We need the right-hand upright, seen from the forks, of the fixed mast on a forklift that lifts 1,200 kg to 4 m. Heights are from its foot, 55 mm above the floor.

The moving mast's foot roller, 77 mm in diameter and 23 wide, runs inside this upright from 55 to 2,055 mm and pushes fore and aft. At full lift it presses with 7 kN, against an equal force at a top roller fixed to this upright. The top roller's stub has a 25 mm shank, 2,830 mm up and 6.25 mm ahead of the upright's centreline. Bending reaches 5.5 kN m.

Cross ties join at the rear face, the highest ending at 2,885 mm. Sideways, the moving mast's face is 242 mm from the truck's middle and the link that a lift ram pushes passes at 304 mm. An upright bar on that face reaches out to 282 mm, inside this upright. It lies from 25 to 37 mm behind the upright's centreline, and the top roller bears on its front.

A height sensor hangs on the front face by two M5 screws, 52 mm apart, centred 391 mm up and 290 mm from the truck's middle.

Indoors, greased tracks. Quantity: 40 a year.

Guiding a roller both ways calls for a channel, and mast channel is rolled for this. I saw it from S355 stock, 110 × 50 mm with 16 mm walls and 2,885 mm long, so only drilling and tapping remain.

The inside is 78 mm wide, which gives the 77 mm roller 1 mm of play. The section modulus is about 76,400 mm³, so 5.5 kN m makes 72 MPa. That leaves room for shocks and welds.

With its back 300 mm from the truck's middle, the channel clears the passing link by 4 mm and its open edge clears the moving mast's face by 8 mm. The bar on that face is the tighter fit: it runs inside the channel, 2 mm from the web and 2 mm from the rear flange. The plain rear flange takes the ties' welds.

The top roller's stub goes through a 25 mm hole in the web, where it can be welded from behind. The sensor's M5 threads are 12 mm deep in the 16 mm front flange. They don't break through, so nothing stands in the roller's track.

CAD program (FreeCAD, mm):

```python
"""Near outer rail."""

import FreeCAD as App
import Part
from FreeCAD import Vector

SIDES = (-1, 1)  # near, far
AFT = Vector(1, 0, 0)
FAR = Vector(0, 1, 0)
PITCH = {3: 0.5, 4: 0.7, 5: 0.8, 6: 1, 8: 1.25, 10: 1.5, 12: 1.75, 16: 2}
CORE = {3: 2.5, 4: 3.3, 5: 4.2, 6: 5, 8: 6.8, 10: 8.5, 12: 10.2, 16: 14}
RAIL, RAIL_X, RAIL_Z = (110, 50, 16), -67, (55, 2940)
TRACK = (12, 40)
TRACK_X = -36
TOP_ROLLER_D = 62.5
TOP_ROLLER_Z = 2885
TOP_ROLLER_X = TRACK_X - TRACK[0] / 2 - TOP_ROLLER_D / 2
STUB_SHANK = (25, 14)
WIRE_Z = 446
WIRE_PITCH = 52


def drilled(shape, d, depth, spot, way):
    """A hole from spot into the shape along way."""
    return shape.cut(Part.makeCylinder(d / 2, depth, spot, way))


def tapped(shape, m, depth, spot, way):
    """A blind thread, drilled three pitches deeper."""
    shape = drilled(shape, m, depth, spot, way)
    return drilled(shape, CORE[m], depth + 3 * PITCH[m], spot, way)


def channel(length):
    """Mast channel along z, its back on y = 0, open to +y."""
    width, depth, wall = RAIL
    outer = Part.makeBox(width, depth, length, Vector(-width / 2, 0, 0))
    inner = Part.makeBox(width - 2 * wall, depth - wall, length, Vector(wall - width / 2, wall, 0))
    return outer.cut(inner)


rail = channel(RAIL_Z[1] - RAIL_Z[0])
rail = drilled(rail, STUB_SHANK[0], RAIL[2], Vector(TOP_ROLLER_X - RAIL_X, 0, TOP_ROLLER_Z - RAIL_Z[0]), FAR)
for s in SIDES:
    rail = tapped(rail, 5, 12, Vector(-RAIL[0] / 2, 10, WIRE_Z - RAIL_Z[0] + s * WIRE_PITCH / 2), AFT)

result = rail
Part.show(result)
```
